- Upper wall panel of an air shower. It carries the controls and covers the 400 V electrics bay, so it must take an earth connection.
- Datum: the display's centre, seen from the chamber, x right and y up.
- Free space: x ±439 between the door frames, y -91 to 270 between lower panels and ceiling. The bay's opening is x ±415, y -68 to 241. A gasket seals round it.
- M4 threads at y 250, x 0 and ±195, in a weldment true to a millimetre. Hooked channels on the panel's back hold its lower edge and stiffen it.
- Behind it, a 140 x 90 mm board is held at (±64, ±39) and (0, -32). It has two digits at (-22, 16), lamps at y 16, x 22, 36 and 50, and keys at y -20, x ±15 and ±45.
- A clear foil, 160 x 110 mm, covers these. Keys are pressed through it.
- A 50 mm loudspeaker sits at (0, 90).
- Wiped with 70% isopropanol. 300 a year.

The panel is both a wall and a keypad, so I keep it as one flat sheet and let the laser do the detail. It is brushed 304, 1.2 mm thick, which stands wiping and can take a welded earth tab. The channels on its back make folded edges unnecessary.

At 876 x 352 mm it leaves 1 mm to each door frame and 2 mm to the panels below, and laps the opening by 21 mm or more all round. The three screw holes are 5 mm, so M4 screws have 0.5 mm of play to each side.

All openings for the board lie under the foil, which keeps liquid out: a 28 x 21 mm window for the digits, 5.5 mm holes for the lamps and 20 mm holes for the keys. The key holes are that wide so that the foil can flex. The board's standoffs are pressed into 4.2 mm holes and end flush, so the foil lies flat.

The loudspeaker gets nineteen 4 mm holes. They let sound out and keep fingers off the cone.

CAD program (build123d, mm):

```python
"""Control panel. The upper panel of the left wall, with countdown, status lamps, keys and loudspeaker.

The origin is the middle of the sheet's chamber face, 87 above the display's centre. Seen from the chamber, x runs left and y up; z runs into the cabinet.
The plane "level" has its origin at the display's centre, with x right and y up. Heights named Z, and those in UPPER_PANEL and UPPER_SCREWS, count from the ground.
"""

from build123d import *

SHEET = 1.2  # cabinets, base, roof and wall panels
PLATE = 3  # depth of the cuts, more than the sheet's thickness
STANDOFF_D = 4.2
WIDE = {4: 5, 5: 6.5, 6: 7.5}  # screw holes that take up the tolerances between weldments
DEPTH = 1000
FRAME_DEEP = 76
FRAME_PROUD = 15
JOINT = 1
DOOR_Y = DEPTH / 2 + FRAME_PROUD  # outer face of frame and leaf
NOTCH_Y = DOOR_Y - FRAME_DEEP - JOINT
SEAM = 2
UPPER_SEAM_Z = 1650
UPPER_PANEL = (UPPER_SEAM_Z + SEAM / 2, 2003)
UPPER_SCREWS = [(y, 1990) for y in (-195, 0, 195)]
DISPLAY_Z = 1740
DISPLAY_HOLES = [(x, y) for x in (-64, 64) for y in (-39, 39)] + [(0, -32)]
DISPLAY_WINDOW, DIGITS_AT = (28, 21), (-22, 16)
STATUS_LAMPS, STATUS_LAMP_HOLE = [(x, DIGITS_AT[1]) for x in (22, 36, 50)], 5.5
KEYS, KEY_D = [(x, -20) for x in (-45, -15, 15, 45)], 20
SPEAKER_Y = 90
SOUND_HOLE = 4
SOUND_RINGS = ((16, 6), (32, 12))


def bolt_circle(d, count, start=90):
    return [tuple(place.position)[:2] for place in PolarLocations(d / 2, count, start).local_locations]


def middle(span):
    return (span[0] + span[1]) / 2


def holes(points, d, depth=PLATE, on=Plane.XY):
    """Round holes, reaching depth to both sides of the plane."""
    with BuildSketch(on) as circles:
        with Locations(*points):
            Circle(d / 2)
    extrude(circles.sketch, amount=depth, both=True, mode=Mode.SUBTRACT)


def windows(points, w, h, r=3, depth=PLATE, on=Plane.XY):
    """Oblong cut-outs, reaching depth to both sides of the plane."""
    with BuildSketch(on) as oblongs:
        with Locations(*points):
            RectangleRounded(w, h, r)
    extrude(oblongs.sketch, amount=depth, both=True, mode=Mode.SUBTRACT)


def blank(w, h, t=SHEET, r=1.5):
    with BuildSketch() as outline:
        RectangleRounded(w, h, r)
    extrude(outline.sketch, amount=t)


def wall_sheet(width, span, screws):
    blank(width, span[1] - span[0])
    holes([(y, z - middle(span)) for y, z in screws], WIDE[4])


level = Plane((0, DISPLAY_Z - middle(UPPER_PANEL)), x_dir=(-1, 0, 0), z_dir=(0, 0, -1))  # as seen from the chamber
with BuildPart() as panel:
    wall_sheet(2 * NOTCH_Y, UPPER_PANEL, UPPER_SCREWS)
    windows([DIGITS_AT], *DISPLAY_WINDOW, r=1.5, on=level)
    holes(STATUS_LAMPS, STATUS_LAMP_HOLE, on=level)
    holes(KEYS, KEY_D, on=level)
    holes(DISPLAY_HOLES, STANDOFF_D, on=level)
    holes([(0, SPEAKER_Y), *[(x, SPEAKER_Y + y) for ring in SOUND_RINGS for x, y in bolt_circle(*ring)]], SOUND_HOLE, on=level)

result = panel.part
```
